The left front leg of a standing spider figure should look jointed and bony, as if taking a step, and 20,000 are made a year. Its root goes into a hub by hand, without tools, and comes out again for storage. Take as datum the middle of the hub's outer face, with the socket's level axis pointing outward. The socket is an oval about 34.5 mm high and 24.5 mm wide through two walls, the second 25 mm in. Springy posts reach 0.6 mm into the leg's space on both sides, 29 to 31 mm deep, and a notch on the rear side, below the axis, takes a key up to 5 mm proud, 5.5 mm down and 8 mm long, which no other leg may have. The foot stands on the floor 117 mm below the axis, about 313 mm out and 91 mm toward the front. It may be pushed up with 21 N, outdoors, and carries 6 N all season.

A push of 21 N at 0.33 m brings 6.9 N m to the root. The plug there is an oval of 34 x 24 mm with a 3.5 mm wall, whose section modulus of about 1,950 mm³ keeps the stress near 3.5 MPa. HDPE carries that easily, and it is tough enough to be snapped in and out each year.

The leg is blown in one hollow piece with its plug, so the root has no joint to work loose. The oval stops it from turning, and the wider leg behind it forms a shoulder that sets the depth. A groove 1.5 mm deep at 30.5 mm takes the posts. The key is 8 mm long and 5 mm proud.

Knee and ankle are creases 2.6 and 2.2 mm deep between thick knuckles. They look like joints but can't slip. The leg sweeps sideways, and the mould's parting follows its middle line. The rounded tip is drawn out until it meets the floor.

The model, in build123d:

```python
"""Left leg 1, from the middle of the hub's outer face: x out along the plug, y up but leaning 12 degrees to the rear, z to the front."""

import math
from bisect import bisect
from functools import cache
from itertools import accumulate, pairwise
from operator import mul
from build123d import *

SOCKET_Z = 117  # height of the plug's axis above the floor
LEG_WALL = 3.5
LEG_FULLNESS = 2.25  # 2 is an ellipse
TIP_LENGTH = 9
KNEE_ROW, ANKLE_ROW = 6, 13
KNEE_CREASE, ANKLE_CREASE, CREASE_WIDTH = 2.6, 2.2, 3
INNER_CREASE = 0.85  # the share of a crease that the inner face follows
LEG_SWEEP = [(6, 64), (15, 78), (-2, -30), (-6, -23)]  # z of the knee and of the tip
LEG_ROWS = [
    [(0, 0, 0, 42, 40), (22, 7, 26, 50, 48), (46, 33, 42, 45, 46), (72, 67, 47, 42, 43), (97, 96, 38, 47, 48), (116, 116, 21, 57, 57), (128, 121, 4, 52, 51),
     (140, 117, -13, 51, 52), (160, 103, -31, 41, 44), (191, 77, -40, 39, 42), (219, 50, -40, 48, 47), (241, 30, -45, 62, 59), (253, 20, -51, 58, 60), (259, 11, -56, 47, 48),
     (265, 0, -60, 50, 48), (276, -25, -67, 41, 40), (290, -61, -69, 31, 28), (301, -95, -69, 22, 19), (309, -121, -69, 17, 16)],
    [(0, 0, 0, 42, 40), (22, 8, 24, 49, 48), (48, 32, 38, 45, 46), (82, 60, 42, 38, 40), (111, 85, 35, 43, 45), (130, 105, 21, 55, 55), (142, 111, 6, 51, 49),
     (153, 109, -8, 51, 50), (171, 102, -23, 40, 43), (202, 86, -30, 38, 43), (229, 67, -30, 46, 51), (250, 52, -37, 59, 63), (261, 44, -46, 54, 60), (268, 37, -53, 45, 51),
     (275, 26, -59, 50, 57), (288, 1, -69, 43, 49), (301, -36, -72, 30, 35), (310, -74, -72, 21, 24), (316, -107, -72, 18, 19)],
    [(0, 0, 0, 42, 40), (25, 6, 22, 49, 48), (52, 31, 37, 46, 46), (86, 63, 42, 43, 43), (116, 90, 34, 47, 47), (136, 112, 19, 54, 53), (149, 117, 3, 49, 47),
     (160, 114, -13, 50, 49), (176, 101, -30, 40, 42), (199, 80, -39, 37, 40), (224, 61, -39, 42, 43), (243, 46, -45, 53, 55), (253, 37, -54, 53, 54), (258, 29, -60, 48, 49),
     (262, 17, -67, 52, 53), (269, -11, -77, 41, 44), (275, -51, -81, 27, 30), (281, -88, -81, 21, 22), (284, -118, -81, 16, 17)],
    [(0, 0, 0, 40, 40), (30, -2, 14, 47, 48), (62, 17, 28, 45, 46), (100, 42, 31, 40, 43), (133, 64, 24, 46, 47), (155, 80, 10, 54, 53), (169, 85, -4, 44, 44),
     (179, 82, -18, 45, 46), (193, 73, -34, 37, 39), (213, 55, -42, 35, 38), (232, 37, -42, 46, 46), (245, 23, -47, 61, 60), (252, 13, -54, 57, 58), (257, 6, -59, 47, 49),
     (260, -5, -65, 49, 52), (266, -27, -75, 41, 44), (273, -59, -79, 27, 30), (278, -89, -79, 20, 22), (281, -113, -79, 16, 18)],
]
SOCKETS = [(60, -52, -42, 12), (82, -10, -12, -1), (86, 38, 8, -13), (75, 85, 24, -10)]
PLUG_HIGH, PLUG_WIDE = 34, 24
PLUG_PROFILE = [(0, 0), (27, 0), (30.5, 1.5), (32, 0), (33, 0), (37, 1.8)]  # depth in the socket, and what it is thinner by: a groove to snap in, and a lead-in
PLUG_LONG = PLUG_PROFILE[-1][0]
KEYS = [(5.5, 5), (7, 3.8), (8.5, 2.6), (10, 1.4)]
KEY_L, KEY_DRAFT, KEY_PLAY = 8, 15, 0.4


def mirror_x(vector):
    return Vector(-vector.X, vector.Y, vector.Z)


def leg_plane(number, side=1):
    """Where a leg stands: side 1 is the left, -1 the right."""
    x, y, heading, lean = SOCKETS[number]
    plane = Plane(Pos(x, y, SOCKET_Z) * Rot(Z=heading) * Rot(X=90 - lean))
    return plane if side > 0 else Plane(mirror_x(plane.origin), x_dir=mirror_x(plane.x_dir), z_dir=-mirror_x(plane.z_dir))


def dot(a, b):
    return sum(map(mul, a, b))


def toward(a, b, share):
    return tuple(u + (v - u) * share for u, v in zip(a, b))


def ease(d, width):
    """0 below 0 and d above, with the corner rounded over the width to each side."""
    return 0 if d < -width else d if d > width else (d + width) ** 2 / (4 * width)


def curve(knots, rows):
    """A smooth curve through the rows: a function that gives a row for any value between the knots."""
    steps = [b - a for a, b in pairwise(knots)]
    rates = [[(v - u) / h for u, v in zip(a, b)] for (a, b), h in zip(pairwise(rows), steps)]
    slopes = [rates[0], *([(p * k + q * h) / (h + k) for p, q in zip(a, b)] for (a, b), (h, k) in zip(pairwise(rates), pairwise(steps))), rates[-1]]

    def at(s):
        k = min(max(bisect(knots, s) - 1, 0), len(steps) - 1)
        t, h = (s - knots[k]) / steps[k], steps[k]
        weights = (1 + 2 * t) * (1 - t) ** 2, t * (1 - t) ** 2 * h, t * t * (3 - 2 * t), t * t * (t - 1) * h
        return [dot(weights, column) for column in zip(rows[k], slopes[k], rows[k + 1], slopes[k + 1])]
    return at


def inset(rings, wall):
    """The rings moved square to the skin that they span: toward its inside, if they run clockwise along it."""
    rings, moved = [[Vector(point) for point in ring] for ring in rings], []
    heading = lambda *points: sum(((b - a).normalized() for a, b in pairwise(points)), Vector())
    for i, ring in enumerate(rings):
        moved.append([])
        for j, line in enumerate(zip(*rings[max(i - 1, 0):i + 2])):
            across = heading(ring[j - 1], ring[j], ring[(j + 1) % len(ring)])
            moved[-1].append(tuple(ring[j] + heading(*line).cross(across).normalized() * wall))
    return moved


def skin(rings, lines_a_face=1, creases=()):
    """A solid through closed rings of points, with flat ends. Each face spans so many of its lengthwise lines, and ends at the rings named as creases."""
    rings, ends = [[Vector(point) for point in ring] for ring in rings], []
    for ring in (rings[0], rings[-1]):
        middle = sum(ring, Vector()) / len(ring)
        normal = sum(((a - middle).cross(b - middle) for a, b in pairwise(ring + ring[:1])), Vector()).normalized()
        ring[:] = [point - normal * (point - middle).dot(normal) for point in ring]
        ends.append(ring)
    spans = list(pairwise([0, *creases, len(rings) - 1]))
    lines = [Wire([Edge.make_spline(line[a:b + 1], parameters=list(range(b - a + 1))) for a, b in spans]) for line in zip(*rings)]
    lines.append(lines[0])
    sides = [Shell.make_loft(lines[k:k + lines_a_face + 1], ruled=lines_a_face == 1) for k in range(0, len(lines) - 1, lines_a_face)]

    def rim(side, a, b):
        return min(side.edges(), key=lambda edge: (edge @ 0 + edge @ 1 - a - b).length)
    caps = [Face(Wire([rim(side, *corners) for side, corners in zip(sides, pairwise(ring[::lines_a_face] + ring[:1]))])) for ring in ends]
    return Solid(Shell([face for side in sides for face in side.faces()] + caps)).fix()


def leg_sweep(number, x):
    """How far the leg's middle lies to the side at x: the parting line of its mould."""
    (knee, tip), knee_x, tip_x = LEG_SWEEP[number], LEG_ROWS[number][KNEE_ROW][0], LEG_ROWS[number][-1][0]
    thigh = knee / (knee_x - 35)
    return thigh * ease(x - 35, 20) + ((tip - knee) / (tip_x - knee_x) - thigh) * ease(x - knee_x, 40)


def leg_ring(number, x, y, slope, depth, width):
    ring = []
    for turn in (math.tau * k / 24 for k in range(24)):
        full = (abs(math.cos(turn)) ** LEG_FULLNESS + abs(math.sin(turn)) ** LEG_FULLNESS) ** (-1 / LEG_FULLNESS)
        up, across = depth / 2 * full * math.cos(turn), width / 2 * full * math.sin(turn)
        out = x - up * math.sin(math.radians(slope))
        ring.append((out, y + up * math.cos(math.radians(slope)), leg_sweep(number, out) + across))
    return ring


@cache
def leg_rings(number, creased=1.0):
    """The rings of a left leg, and which of them are its creases. The round tip is drawn out until it stands on the floor."""
    rows = LEG_ROWS[number]
    run = [0, *accumulate(math.dist(a[:2], b[:2]) for a, b in pairwise(rows))]
    row_at, stations = curve(run, rows), [0]
    for a, b, count in ((0, run[KNEE_ROW], 22), (run[KNEE_ROW], run[ANKLE_ROW], 24), (run[ANKLE_ROW], run[-1], 19)):
        stations += [a + (b - a) * (k / count - 0.93 * math.sin(math.tau * k / count) / math.tau) for k in range(1, count + 1)]
    sections, creases = [row_at(s) for s in stations[:-3] + stations[-1:]], {22: KNEE_CREASE, 46: ANKLE_CREASE}
    x, y, slope, depth, width = sections[-1]
    way = math.cos(math.radians(slope)), math.sin(math.radians(slope))

    def tip(length):
        return [leg_ring(number, x + way[0] * length * math.sin(t), y + way[1] * length * math.sin(t), slope, depth * math.cos(t), width * math.cos(t))
                for t in (0.3, 0.6, 0.85, 1.1, 1.3, 1.45)]
    length, plane = TIP_LENGTH, leg_plane(number)
    for _ in range(4):
        length += min(plane.from_local_coords(point).Z for ring in tip(length) for point in ring)
    smooth, rings = [leg_ring(number, *section) for section in sections], []
    for ring in smooth:
        centre = toward(ring[0], ring[12], 0.5)
        sunk = [sum(creased * deep * math.exp(-math.dist(point, smooth[k][j]) / CREASE_WIDTH) for k, deep in creases.items()) for j, point in enumerate(ring)]
        rings.append([toward(point, centre, by / math.dist(point, centre)) for point, by in zip(ring, sunk)])
    return rings + tip(length), tuple(creases)


def plug(number, profile):
    """The oval plug, upright in the hub whatever the leg's lean."""
    with BuildPart() as part:
        for depth, thinner in profile:
            with BuildSketch(Plane.YZ.offset(-depth)):
                SlotOverall(PLUG_HIGH - 2 * thinner, PLUG_WIDE - 2 * thinner, rotation=SOCKETS[number][3])
        loft(ruled=True)
    return part.part


def key_plane(number):
    """Across the plug at its shoulder: x to the rear, y up."""
    return Plane(Rot(X=SOCKETS[number][3]) * Rot(Y=90))


def key_flank(number, play=0):
    """The outer and the lower side of a plug's key, from above: to the rear, and up."""
    (down, proud), slope = KEYS[number], math.tan(math.radians(KEY_DRAFT))
    out = PLUG_WIDE / 2 + proud + play
    return [(out, -KEY_PLAY - proud * slope), (out, -down - play), (PLUG_WIDE / 2 - 3, -down - play - (proud + 3) * slope)]


def plug_key(number):
    with BuildPart() as key:
        with BuildSketch(key_plane(number)):
            Polygon((PLUG_WIDE / 2 - 3, -KEY_PLAY), (PLUG_WIDE / 2, -KEY_PLAY), *key_flank(number), align=None)
        extrude(amount=KEY_L, dir=(-1, 0, 0))
    return key.part


def key_groove(number):
    """What the key leaves in the plug's bore. It rises from the bore at the key's end, and flares where the plug opens into the leg."""
    (down, proud), bore_side = KEYS[number], PLUG_WIDE / 2 - LEG_WALL
    deep, low = min(proud, 0.32 * down), -3 - 0.57 * down
    stations = [(0.3 - KEY_L, -deep), (LEG_WALL - KEY_L, 0), (0, 0), (LEG_WALL / 2, 0.2 + proud / 7), (0.8 * LEG_WALL, 1 + proud / 2.5), (LEG_WALL + 0.1, LEG_WALL + proud / 3)]
    with BuildPart() as groove:
        for x, out in stations:
            with BuildSketch(key_plane(number).offset(x)):
                side = bore_side + out
                Polygon((bore_side - 4, 3), (side, -proud / 8), (side + deep, -1.7 - 0.85 * deep), (side + deep, low + 0.5 + 0.7 * deep), (side, low), (bore_side - 4, -down - 2), align=None)
        loft(ruled=True)
    return groove.part


def plug_bore():
    """The profile of the room in the plug: one wall inside the plug's own, and rounded where it opens into the leg."""
    outside = [toward(a, b, k / 40) for a, b in pairwise(PLUG_PROFILE) for k in range(41)]
    depths = [-LEG_WALL * f for f in (1, 0.87, 0.5, 0)] + [26, 29, 30.5, 32, 33.2, 35.5, PLUG_LONG]
    return [(at, max(thinner + math.sqrt(LEG_WALL**2 - (at - depth) ** 2) for depth, thinner in outside if abs(at - depth) <= LEG_WALL)) for at in depths]


@cache
def leg_body(number):
    rings, creases = leg_rings(number)
    with BuildPart() as body:
        add(skin(rings, 12, creases))
        add(plug(number, PLUG_PROFILE))
        add(plug_key(number))
    return body.part


@cache
def make_leg(number, side=1):
    with BuildPart() as leg:
        if side > 0:
            add(leg_body(number))
            add(skin(inset(leg_rings(number, INNER_CREASE)[0], LEG_WALL), 12).split(Plane.YZ.offset(LEG_WALL)), mode=Mode.SUBTRACT)
            add(plug(number, plug_bore()), mode=Mode.SUBTRACT)
            add(key_groove(number), mode=Mode.SUBTRACT)
        else:
            add(mirror(make_leg(number), about=Plane.XY, mode=Mode.PRIVATE))
    return leg.part


result = make_leg(0)
```
